The camera under a small drone's nose is tilted by hand. Its housing splits in two through the tilt axis; this is the front half. Datum: where the tilt axis crosses the line of sight, forward positive.

- Back half: rim 22.8 x 13.8 mm with 2.8 mm corners. Its two screws, 1.4 x 4 mm, sit 7.7 mm each side with their heads' seats at -2.15 mm. Sockets of 3.1 mm round them are open to -1.2 mm.
- Camera module: 8.6 mm square to 1.4 mm forward, a 7.8 mm barrel to 4.1 mm, glass to 4.4 mm. It must not turn.
- Brackets: inner faces 12.5 mm each side, with round-bottomed notches 3.2 mm wide.
- Rubber rings, 3 mm bore and 1 mm cord, lie between housing and brackets and hold the angle by friction.
- The glass must not touch a table laid against the front.
- Quantity: 100,000 a year.

Splitting the housing on the tilt axis lets each half carry half of each trunnion, so both mould in ABS without side cores. The trunnions are 3 mm across, for the 3.2 mm notches, and reach 14.6 mm each side.

A shoulder beside each trunnion stands 11.7 mm out. It leaves 0.8 mm to the bracket for a ring of 1 mm cord, and that 20 % squeeze gives the friction.

The front is 4.7 mm deep. Inside a 1 mm rim its panel is sunk to 4.2 mm, so the glass at 4.4 mm stays 0.3 mm behind the rim. The lens hole narrows forward to 7.9 mm round the barrel.

A nest 8.7 mm wide keeps the module from turning. Cut into a solid block, it would leave 2.8 mm of ABS from the module to the panel's face, against walls of 1.05 mm, and the panel would show sink marks round the lens. So the nest is cut into four ribs, one near each corner of the module. They are 0.6 mm thick, 57 % of the panel's 1.05 mm. The module's face rests on them at 1.4 mm, and their outer ends run on beside it, back to 0.3 mm. The two screw bosses, 3 mm across, run 1.2 mm past the joint into the back half's sockets, so they also line up the halves. The screws get about 3 mm of thread, and the pilot holes stop 0.95 mm short of the visible panel. The outer walls are 1.05 mm.

The model, in FreeCAD:

```python
"""Camera front."""

import FreeCAD as App
import Part
from FreeCAD import Vector
from math import cos, radians, sin, sqrt, tan

WALL = 0.95
CORNER_R = 0.5  # inside, where walls meet
DRAFT = 1.0
PIN_DRAFT = 0.6
BRACKET_X = 12.5
SMALL_PILOT = 1.1
SPIGOT_D = 3
CAMERA_W, CAMERA_H, CAMERA_HALF_DEPTH, CAMERA_CORNER = 22.8, 13.8, 4.7, 2.8
CAMERA_RIM, CAMERA_PANEL = 1, 0.5
CAMERA_WALL = 1.05
LENS_D = 7.8
SENSOR, SENSOR_Z = 8.6, (-1.4, 1.4)
NEST_RIB_AT, NEST_RIB = (4.25, 3.5), (2.5, 0.6)  # middle; length and thickness, thin so that the panel shows no sink marks
TRUNNION_D, TRUNNION_X, ORING_CORD, ORING_GAP = 3, 14.6, 1, 0.8
CAMERA_SCREW_X = 7.7


def lean(height, angle=DRAFT):
    return abs(height) * tan(radians(angle))


def corners(plan, z=0, inset=0):
    """Start, middle, end and centre of each corner of a plan (length, width, radius) that is drawn in by inset."""
    length, width, radius = plan
    r = max(radius - inset, 0.2) if radius else 0
    ways = [Vector(1, 0, 0), Vector(0, 1, 0), Vector(-1, 0, 0), Vector(0, -1, 0)]
    found = []
    for a, b in zip(ways, ways[1:] + ways[:1]):
        out = a + b
        corner = Vector(out.x * (length / 2 - inset), out.y * (width / 2 - inset), z)
        found.append((corner - b * r, corner - out * (r * (1 - sqrt(0.5))), corner - a * r, corner - out * r))
    return found


def outline(found):
    """The arcs and lines round a plan."""
    edges = []
    for (start, middle, end, centre), following in zip(found, found[1:] + found[:1]):
        if (end - start).Length > 1e-5:
            edges.append(Part.Arc(start, middle, end).toShape())
        edges.append(Part.LineSegment(end, following[0]).toShape())
    return Part.Wire(edges)


def drafted(plan, z0, z1, draft=DRAFT, inset=0):
    """A plan drawn from z0 to z1, narrowing by its draft."""
    first = corners(plan, z0, inset)
    last = corners(plan, z1, inset + lean(z1 - z0, draft))
    faces = [Part.Face(outline(first)), Part.Face(outline(last))]
    for k in range(4):
        a, b = first[k], last[k]
        a_next, b_next = first[(k + 1) % 4][0], last[(k + 1) % 4][0]
        if plan[2]:
            faces.append(Part.makeLine(a[0], b[0]).revolve(a[3], Vector(0, 0, 1), 90))
        faces.append(Part.Face(Part.makePolygon([a[2], a_next, b_next, b[2], a[2]])))
    shell = Part.makeShell(faces)
    shell.sewShape()
    solid = Part.makeSolid(shell)
    if solid.Volume < 0:
        solid.reverse()
    return solid


def peg(at, d, z0, z1, draft=PIN_DRAFT):
    """A round boss or hole of diameter d at z0 that narrows toward z1."""
    base = Vector(at[0], at[1], z0)
    if draft == 0:
        return Part.makeCylinder(d / 2, z1 - z0, base)
    return Part.makeCone(d / 2, d / 2 - lean(z1 - z0, draft), z1 - z0, base)


CAMERA_PLAN = (CAMERA_W, CAMERA_H, CAMERA_CORNER)


def camera_half():
    """A cup with half of each trunnion and of each O-ring's shoulder."""
    shoulder = BRACKET_X - ORING_GAP
    trunnion_r = TRUNNION_D / 2
    shoulder_r = TRUNNION_D / 2 + ORING_CORD + 0.1
    profile = Part.Face(Part.makePolygon([
        Vector(-TRUNNION_X, 0, 0),
        Vector(TRUNNION_X, 0, 0),
        Vector(TRUNNION_X, trunnion_r, 0),
        Vector(shoulder, trunnion_r, 0),
        Vector(shoulder, shoulder_r, 0),
        Vector(-shoulder, shoulder_r, 0),
        Vector(-shoulder, trunnion_r, 0),
        Vector(-TRUNNION_X, trunnion_r, 0),
        Vector(-TRUNNION_X, 0, 0),
    ]))
    trunnions = profile.revolve(Vector(0, 0, 0), Vector(1, 0, 0), 180)
    half = drafted(CAMERA_PLAN, 0, CAMERA_HALF_DEPTH).fuse(trunnions).removeSplitter()
    return half.cut(camera_room())


def camera_room():
    """The drafted room inside the cup, with a radius round its roof."""
    floor, roof = -0.5, CAMERA_HALF_DEPTH - CAMERA_WALL - CAMERA_PANEL
    x, y = CAMERA_W / 2 - CAMERA_CORNER, CAMERA_H / 2 - CAMERA_CORNER
    reach = CAMERA_CORNER - CAMERA_WALL
    slope = radians(DRAFT)
    middle = (slope + radians(90)) / 2

    # section of the wall, outward from the centre of a corner
    arc_x = reach - lean(roof - floor) + CORNER_R * (tan(slope) - 1 / cos(slope))
    arc_z = roof - CORNER_R
    wall_end = Vector(arc_x + CORNER_R * cos(slope), 0, arc_z + CORNER_R * sin(slope))
    arc_middle = Vector(arc_x + CORNER_R * cos(middle), 0, arc_z + CORNER_R * sin(middle))
    roof_end = Vector(arc_x, 0, roof)
    section = Part.Face(Part.Wire([
        Part.makePolygon([roof_end, Vector(0, 0, roof), Vector(0, 0, floor), Vector(reach, 0, floor), wall_end]),
        Part.Arc(wall_end, arc_middle, roof_end).toShape(),
    ]))

    up = Vector(0, 0, 1)
    centres = [Vector(x, y, 0), Vector(-x, y, 0), Vector(-x, -y, 0), Vector(x, -y, 0)]
    parts = []
    for k, centre in enumerate(centres):
        start = section.rotated(Vector(0, 0, 0), up, 90 * k).translated(centre)
        end = section.rotated(Vector(0, 0, 0), up, 90 * (k + 1)).translated(centre)
        parts.append(start.revolve(centre, up, 90))
        parts.append(end.extrude(centres[(k + 1) % 4] - centre))
    core = Part.makeBox(2 * x, 2 * y, roof - floor, Vector(-x, -y, floor))
    return core.fuse(parts).removeSplitter()


def lens_hole():
    return peg((0, 0), LENS_D + 0.2, 0, CAMERA_HALF_DEPTH)


panel = CAMERA_HALF_DEPTH - CAMERA_PANEL
front = camera_half()
front = front.cut(drafted(CAMERA_PLAN, CAMERA_HALF_DEPTH + 0.1, panel, 20, CAMERA_RIM))

# four ribs, notched to a nest for the module, and two screw bosses
rib = drafted((*NEST_RIB, 0), panel - 0.4, 0.3, PIN_DRAFT)
ribs = [rib.translated(Vector(x * NEST_RIB_AT[0], y * NEST_RIB_AT[1], 0)) for x in (-1, 1) for y in (-1, 1)]
front = front.fuse(ribs).removeSplitter()
nest = SENSOR + 0.1
front = front.cut(Part.makeBox(nest, nest, SENSOR_Z[1], Vector(-nest / 2, -nest / 2, 0)))

screws = [(-CAMERA_SCREW_X, 0), (CAMERA_SCREW_X, 0)]
front = front.fuse([peg(at, SPIGOT_D, -1.2, panel - 0.4, -PIN_DRAFT) for at in screws]).removeSplitter()
front = front.cut([peg(at, SMALL_PILOT, -1.2, panel - WALL, 0) for at in screws])
front = front.cut(lens_hole())

result = front.removeSplitter()
Part.show(result)
```
